We want a single washer for these shaft ends in the robot's running gear: wheels, arm pivots, sprockets and the tensioner's rods. That makes 38 a machine, 11,400 a year.

An M6 countersunk screw (ISO 10642, head 13.44 mm across) goes through it into the shaft, and its head may not stand proud. Most of the shafts end a little short, so the washer alone holds what sits on them. The widest hole that it must bridge is a bearing's 17 mm bore. There it may touch only the inner ring, 24.4 mm outside, because the rest turns.

The tightest place is on the tensioner, where the idler's rim runs 10 mm from the washer's seat. Side load from a wheel is 400 N. Mud, water and frequent removal by dealers.

The bearing sets the diameter. At 24 mm the washer stays just inside the 24.4 mm inner ring and still overlaps the 17 mm bore by 3.5 mm all round, less a 0.5 mm chamfer.

The screw sets the thickness. Its countersink is 3.4 mm deep, from 13.44 down to a 6.6 mm hole, and 4.5 mm of thickness leaves 1.1 mm of straight hole below it. The head then lies flush, and the tightest place keeps 5.5 mm to the idler.

It is turned from 303 stainless bar: drilled, countersunk, parted off and faced. Stainless needs no plating, which a screwdriver bit or a slipping head would soon damage. 303 also cuts freely, which counts at 11,400 a year.

The model, in CadQuery:

```python
"""End washer."""

import cadquery as cq

WASHER_D = 24
WASHER_T = 4.5
WASHER_BORE = 6.6
WASHER_SINK = 13.44

lead = 0.5

result = (
    cq.Workplane("XY")
    .circle(WASHER_D / 2)
    .extrude(WASHER_T)
    .edges("%CIRCLE")
    .chamfer(lead)
    .faces(">Z")
    .workplane(origin=(0, 0, WASHER_T))
    .cskHole(WASHER_BORE, WASHER_SINK, 90)
)
```
